Above and beside a mower's spinning blades sits a guard that moves up and down with them. Distances are down from the flat underside of the cutter's carrier and out from its axis: a rubber flange 1.2 mm thick lies against that face with six 7.1 mm holes on a 67 mm circle, over pilot holes for 3.9 mm screws; the heads of four motor screws reach 5 mm down and 23.5 mm out, the disc's hub is 28 mm wide, the disc's top lies 9.5 mm down, and the blades run 19 mm down at a radius of 110 mm, with tips at up to 33 m/s. Caster wheels ahead sweep to within 120 mm of the axis, grass must reach the blades standing upright from front and rear, and outside a radius of 56 mm there are 17 mm free above the face; 50,000 a year, wet and hit by grit.

Grass and safety pull opposite ways: a full skirt guards best but flattens the grass before the blades reach it. So the skirt comes down past the blades only at the two sides, where it ends 4 mm below them. Ahead and behind, mouths of 130° leave it 12 mm above them. The front mouth also keeps the skirt, which reaches 119.5 mm at its foot, clear of the caster wheels.

The roof is a 3 mm plate, 5 mm over the disc. Twelve ribs stiffen it from above, outside the rubber, where clippings from the disc can't pack against them. Six collars pass through the rubber's holes to the carrier, so the screws clamp hard without crushing it.

Glass-filled polypropylene takes grit, soaks up no water and costs little. The skirt flares downward, so the part leaves a plain mould, whose core also forms both mouths.

The part in FreeCAD (millimetres):

```python
"""Shield, about the cutter's axis: x runs forward, z up. The carrier's underside lies at z = 79."""

import math
import FreeCAD as App
import Part
from FreeCAD import Vector

CLEAR = 4.4
LAWN_Z = 15  # the ground on which the mower's wheels stand
CUT_R = 110
BLADE_Z = LAWN_Z + 45
CUP_Z0 = 79
SHIELD_Z, SHIELD_PCD, SHIELD_SCREWS = 77.8, 67, 6
MOUTH_ANGLE, MOUTH_Z = 134, BLADE_Z + 12  # the shield's skirt is open ahead and behind, so the grass reaches the blades upright; the angle is that of the outline's corners, and leaves 130 degrees at the skirt's foot


def polar(r, angle):
    return r * math.cos(math.radians(angle)), r * math.sin(math.radians(angle))


def lean(height, draft):
    return abs(height) * math.tan(math.radians(draft))


def outline(corners, z, inset=0.0):
    """A closed wire at height z through counterclockwise corners (x, y), moved in by inset."""
    points = [Vector(x, y, z) for x, y in corners]
    ways = [(q - p).normalize() for p, q in zip(points, points[1:] + points[:1])]
    moved = []
    for k, p in enumerate(points):
        a, b = ways[k - 1], ways[k]
        moved.append(p + Vector(-a.y - b.y, a.x + b.x, 0) * (inset / (1 + a.dot(b))))
    return Part.makePolygon(moved + moved[:1])


def prism(corners, z0, z1, draft=1.0):
    """An outline drawn from z0 to z1, narrowing on the way by its draft."""
    return Part.makeLoft([outline(corners, z0), outline(corners, z1, lean(z1 - z0, draft))], True, True)


def rib(x0, x1, thickness, z0, z1, draft=0.55):
    """A rib along x from x0 to x1, with its root at z0."""
    y = thickness / 2
    return prism([(x0, -y), (x1, -y), (x1, y), (x0, y)], z0, z1, draft)


def spun(profile):
    """A profile of (r, z), turned about z."""
    points = [Vector(r, 0, z) for r, z in profile]
    face = Part.Face(Part.makePolygon(points + points[:1]))
    return face.revolve(Vector(0, 0, 0), Vector(0, 0, 1), 360)


def round_circle(shape, r, radius):
    """Fillets the circular edge of radius r."""
    edges = [e for e in shape.Edges if isinstance(e.Curve, Part.Circle) and abs(e.Curve.Radius - r) < 1e-4]
    return shape.makeFillet(radius, edges)


def around(shape, count, start=0):
    """Copies of a shape, evenly spaced about z."""
    return [shape.rotated(Vector(0, 0, 0), Vector(0, 0, 1), start + k * 360 / count) for k in range(count)]


def shield_mouths():
    mouth = prism([(10, 0), polar(200, -MOUTH_ANGLE / 2), (200, 0), polar(200, MOUTH_ANGLE / 2)], BLADE_Z - 10, MOUTH_Z, 3)
    return around(mouth, 2)


rim = BLADE_Z - 4
shield = spun([(26, SHIELD_Z), (CUT_R + 3, SHIELD_Z), (CUT_R + 9.5, rim), (CUT_R + 6.3, rim), (CUT_R + 0.8, SHIELD_Z - 3), (26, SHIELD_Z - 3)])
shield = round_circle(shield, CUT_R + 3, 8)
shield = round_circle(shield, CUT_R + 0.8, 5)
shield = shield.cut(shield_mouths())

ribs = around(rib(58, CUT_R - 6, 2, SHIELD_Z - 1, SHIELD_Z + 4), 12, 15)

# collars reach through the rubber flange to the carrier
height = CUP_Z0 - (SHIELD_Z - 1)
collar = Part.makeCone(6.9 / 2, 6.9 / 2 - lean(height, 1), height, Vector(SHIELD_PCD / 2, 0, SHIELD_Z - 1))
hole = Part.makeCylinder(CLEAR / 2, CUP_Z0 - (SHIELD_Z - 3), Vector(SHIELD_PCD / 2, 0, SHIELD_Z - 3))

shield = shield.fuse(ribs + around(collar, SHIELD_SCREWS)).removeSplitter()
shield = shield.cut(around(hole, SHIELD_SCREWS)).removeSplitter()

result = shield
Part.show(result)
```
